Design the upper case of a small outdoor servo: it closes the gear room, guides the output and carries the mounting. Zero is the middle of the servo's base, z up; mm.

It sits on the middle case at z = 15.7, whose spigot is 20.8 x 10.0 and 1.0 high. Four 1.0 screws come up at (±10.15, ±4.75) to z = 18.7. The airframe touches it at z = 15.7, with 2 mm screws at x = ±14.2.

Output, x = 5.4: 10.02 wheel up to z = 18.75, 9.79 wheel up to 25.35, shoulder at 25.45, then a 5.1 journal; 87 N sideways. Its lug, 30 degrees wide, radius 3.4 to 4.8, top z = 26.05, must stop 95 degrees either side of +x at 0.184 N m. The horn starts at z = 27.7.

Pin, x = -0.62: 1.2 across, top z = 26.4, 33 N. Its gears are 9.65 across up to z = 21.45 and 3.75 up to 25.5.

A label, 6.2 x 10.2 x 0.1, goes on top at x = -7.1. Yearly need: 200,000.

The wheels nearly fill a 12 mm body, so the wall beside them is only 0.8 mm. PA6-GF30 fills that, injection moulded with half a degree of draft.

A turret 11.75 mm across covers the output and merges with a smaller boss over the pin. A collar under the roof lengthens the output's bearing to about 1.3 mm: 87/(5.1 x 1.3) = 13 MPa. Its bore is 5.16 mm, for 0.06 mm of play. The pin's socket is 1.21 mm, closed at z = 26.5, and a low button thickens the roof over it to 0.7 mm.

Two ribs, from 110 to 125 degrees on each side, meet the lug's edges at 95 degrees of travel. They overlap it by 0.5 mm in height.

The tabs are 2.5 mm thick and cored 1.2 mm deep from below. Their 2.4 mm holes are open to the tips by slots. The case screws cut 3 mm into 0.8 mm pilot holes. A 0.1 mm recess takes the label.

The part in build123d (millimetres):

```python
"""Top case."""

from math import acos, degrees
from build123d import *

CASE_L, CASE_W, CORNER_R, EDGE_R, END_R = 22.8, 12.0, 0.8, 0.3, 0.9
UPPER_SEAM = 15.7
TAB_TOP = 18.2
CASE_TOP = 22.8
TURRET_TOP = 27.0
DRAFT, LEAD_IN = 0.5, 0.3
WALL = 1.0
TURRET_WALL = 0.8
INSIDE_R = 0.25
WHEEL_HOLLOW_D = 10.4
ROOM_L, ROOM_W = CASE_L - 2 * WALL, CASE_W - 2 * WALL
DECK_TOP = 16.0
CEILING, TURRET_CEILING = CASE_TOP - WALL, TURRET_TOP - TURRET_WALL
TAB_SPAN, TAB_PITCH, TAB_HOLE_D, TAB_SLOT_W, TAB_ROOT_R = 33.0, 28.4, 2.4, 1.3, 0.4
TAB_POCKET, TAB_POCKET_H, TAB_POCKET_PITCH_X, TAB_POCKET_PITCH_Y = 2.8, 1.2, 27.4, 7.0
TURRET_D, BOSS_D, WAIST_R, BUTTON_D, BUTTON_H, BUTTON_R = 11.75, 5.9, 0.4, 2.4, 0.2, 0.15
LABEL_X, LABEL_L, LABEL_W, LABEL_T, LABEL_R, LABEL_MARGIN = -7.1, 6.2, 10.2, 0.1, 0.5, 0.15
SCREW_X, SCREW_Y, SCREW_CLEAR_D, SCREW_PILOT_D, SCREW_PILOT_L, POST, POST_R = 10.15, 4.75, 1.2, 0.8, 5.6, 1.35, 1.1
SCREW_PLACES = [(i * SCREW_X, j * SCREW_Y) for i in (-1, 1) for j in (-1, 1)]
WHEEL_WIDTHS = [0.9, 1.2, 2.3, 3.5]
CENTRE_ALLOWANCE = 0.02
CENTRES = [distance + CENTRE_ALLOWANCE for distance in (5.6, 6.0, 6.0, 6.0)]
WHEEL_GAP = 0.4
DECK_GAP = 0.25
SOCKET_PLAY = 0.01
POCKET_PLAY = 0.1
OUTPUT_X = CASE_L / 2 - 6.0
PIN_X = OUTPUT_X - CENTRES[3]
WHEEL_Z = [DECK_TOP + DECK_GAP + sum(WHEEL_WIDTHS[:k]) + k * WHEEL_GAP for k in range(4)]
SOCKET_Z = WHEEL_Z[3] + WHEEL_WIDTHS[3] + 0.2  # underside of the pin's socket, the output's bearing and the stop ribs
PIN_D = 1.2
PIN_L = 14.0
PIN_Z = 12.4
THRUST_D = 2.4
JOURNAL_D = 5.1
JOURNAL_PLAY = 0.06
BEARING_D = 6.5
TRAVEL = 95
LUG_ANGLE = 30
STOP_ANGLE = 15
UP = (Align.CENTER, Align.CENTER, Align.MIN)


def level(z):
    return Plane.XY.offset(z)


def edges_at(shape, z):
    return [e for e in shape.edges() if abs(e.bounding_box().min.Z - z) < 1e-4 and abs(e.bounding_box().max.Z - z) < 1e-4]


def drafted(outline, start, end, end_r=0.0):
    """The outline drawn from the height start to the height end, narrowing on the way by the mould's draft, with the far edge rounded."""
    way = 1 if end > start else -1
    with BuildPart(mode=Mode.PRIVATE) as prism:
        for face in outline.faces():
            with BuildPart() as one:
                extrude(Pos(0, 0, start) * face, amount=abs(end - start), dir=(0, 0, way))
                draft([f for f in one.faces() if abs(f.normal_at().Z) < 0.5], Plane((0, 0, start), z_dir=(0, 0, way)), DRAFT)
                if end_r:
                    fillet(edges_at(one, end), end_r)
    return prism.part


def sector(inner, outer, start, angle):
    with BuildSketch(mode=Mode.PRIVATE) as outline:
        with BuildLine():
            a, b = CenterArc((0, 0), inner, start, angle), CenterArc((0, 0), outer, start, angle)
            Line(a @ 0, b @ 0)
            Line(a @ 1, b @ 1)
        make_face()
    return outline.sketch


def room_outline(inset=0.0):
    """The inside of the case between its walls and its four corner posts."""
    with BuildSketch(mode=Mode.PRIVATE) as outline:
        Rectangle(ROOM_L - 2 * inset, ROOM_W - 2 * inset)
        with GridLocations(2 * (SCREW_X + POST), 2 * (SCREW_Y + POST), 2, 2):
            RectangleRounded(4 * POST + 2 * inset, 4 * POST + 2 * inset, POST_R + inset, mode=Mode.SUBTRACT)
    return outline.sketch


def gear_room_outline():
    with BuildSketch(mode=Mode.PRIVATE) as outline:
        add(room_outline())
        with Locations((PIN_X, 0), (OUTPUT_X, 0)):
            Circle(WHEEL_HOLLOW_D / 2)
    return outline.sketch


def turret_outline(inset=0.0):
    """The turret round the output, merged with the boss over the gear pin."""
    big, small, apart = TURRET_D / 2 - inset, BOSS_D / 2 - inset, OUTPUT_X - PIN_X
    angle = lambda near, far: degrees(acos((apart ** 2 + (near + WAIST_R) ** 2 - (far + WAIST_R) ** 2) / (2 * apart * (near + WAIST_R))))
    at_turret, at_boss = angle(big, small), angle(small, big)
    with BuildSketch(mode=Mode.PRIVATE) as outline:
        with BuildLine():
            turret = CenterArc((OUTPUT_X, 0), big, at_turret - 180, 360 - 2 * at_turret)
            boss = CenterArc((PIN_X, 0), small, at_boss, 360 - 2 * at_boss)
            RadiusArc(turret @ 1, boss @ 0, WAIST_R)
            RadiusArc(boss @ 1, turret @ 0, WAIST_R)
        make_face()
    return outline.sketch


with BuildPart() as case:
    # Body and mounting tabs, blended into each other, with a larger round over the motor end
    with BuildSketch(Plane.XZ), Locations((0, UPPER_SEAM)):
        for length, top in ((CASE_L, CASE_TOP), (TAB_SPAN, TAB_TOP)):
            Rectangle(length, top - UPPER_SEAM, align=(Align.CENTER, Align.MIN))
    extrude(amount=CASE_W / 2, both=True)
    draft([f for f in case.faces() if abs(f.normal_at().Z) < 0.5], level(UPPER_SEAM), DRAFT)
    fillet([e for e in case.edges() if UPPER_SEAM < e.center().Z < TAB_TOP - EDGE_R], CORNER_R)
    fillet([e for e in edges_at(case, TAB_TOP) if abs(e.center().X) < CASE_L / 2], TAB_ROOT_R)
    fillet(min(edges_at(case, CASE_TOP), key=lambda e: e.center().X), END_R)
    sides = case.faces().sort_by(Axis.Y)
    rim = [e for side in (sides[0], sides[-1]) for e in side.edges() if e.center().Z > TAB_TOP - EDGE_R]
    fillet([*rim, max(edges_at(case, CASE_TOP), key=lambda e: e.center().X)], EDGE_R)
    with BuildSketch(level(UPPER_SEAM)):
        with GridLocations(TAB_PITCH, 0, 2, 1):
            Circle(TAB_HOLE_D / 2)
        with GridLocations(TAB_SPAN, 0, 2, 1):
            Rectangle(TAB_SPAN - TAB_PITCH, TAB_SLOT_W)
    extrude(amount=TAB_TOP - UPPER_SEAM, mode=Mode.SUBTRACT)
    # The tabs are cored from below
    with BuildSketch(level(UPPER_SEAM)), GridLocations(TAB_POCKET_PITCH_X, TAB_POCKET_PITCH_Y, 2, 2):
        RectangleRounded(TAB_POCKET, TAB_POCKET, 2 * INSIDE_R)
    extrude(amount=TAB_POCKET_H, mode=Mode.SUBTRACT)
    # Turret, boss and the button over the pin's socket
    add(drafted(turret_outline(), CEILING, TURRET_TOP, EDGE_R))
    with Locations((PIN_X, 0, TURRET_TOP)):
        Cylinder(BUTTON_D / 2, BUTTON_H, align=UP)
    fillet(edges_at(case, TURRET_TOP + BUTTON_H), BUTTON_R)
    with BuildSketch(level(CASE_TOP)), Locations((LABEL_X, 0)):
        RectangleRounded(LABEL_L + 2 * LABEL_MARGIN, LABEL_W + 2 * LABEL_MARGIN, LABEL_R + LABEL_MARGIN)
    extrude(amount=-LABEL_T, mode=Mode.SUBTRACT)
    # Gear room
    add(drafted(gear_room_outline(), UPPER_SEAM, CEILING, INSIDE_R), mode=Mode.SUBTRACT)
    add(drafted(turret_outline(TURRET_WALL), CEILING - WALL, TURRET_CEILING, INSIDE_R), mode=Mode.SUBTRACT)
    # A collar that lengthens the output's bearing, and two ribs that stop the output's lug
    with BuildSketch(level(TURRET_CEILING)), Locations((OUTPUT_X, 0)):
        Circle(BEARING_D / 2)
        for start in (TRAVEL + LUG_ANGLE / 2, -TRAVEL - LUG_ANGLE / 2 - STOP_ANGLE):
            add(sector(JOURNAL_D / 2, (TURRET_D - TURRET_WALL) / 2, start, STOP_ANGLE))
    extrude(amount=SOCKET_Z - TURRET_CEILING)
    with Locations((OUTPUT_X, 0, SOCKET_Z)):
        Cylinder((JOURNAL_D + JOURNAL_PLAY) / 2, TURRET_TOP - SOCKET_Z, align=UP, mode=Mode.SUBTRACT)
        Cone(JOURNAL_D / 2 + LEAD_IN / 2, JOURNAL_D / 2, LEAD_IN / 2, align=UP, mode=Mode.SUBTRACT)
    # Socket for the gear pin
    with Locations((PIN_X, 0, SOCKET_Z)):
        Cylinder(THRUST_D / 2, TURRET_CEILING - SOCKET_Z, align=UP)
        Cylinder((PIN_D + SOCKET_PLAY) / 2, PIN_Z + PIN_L + POCKET_PLAY - SOCKET_Z, align=UP, mode=Mode.SUBTRACT)
        Cone(PIN_D / 2 + LEAD_IN / 2, PIN_D / 2, LEAD_IN / 2, align=UP, mode=Mode.SUBTRACT)
    # Pilot holes for the case screws
    with Locations(level(UPPER_SEAM)), Locations(*SCREW_PLACES):
        Cylinder(SCREW_PILOT_D / 2, SCREW_PILOT_L, align=UP, mode=Mode.SUBTRACT)
        Cone(SCREW_CLEAR_D / 2, SCREW_PILOT_D / 2, LEAD_IN, align=UP, mode=Mode.SUBTRACT)

result = case.part
```
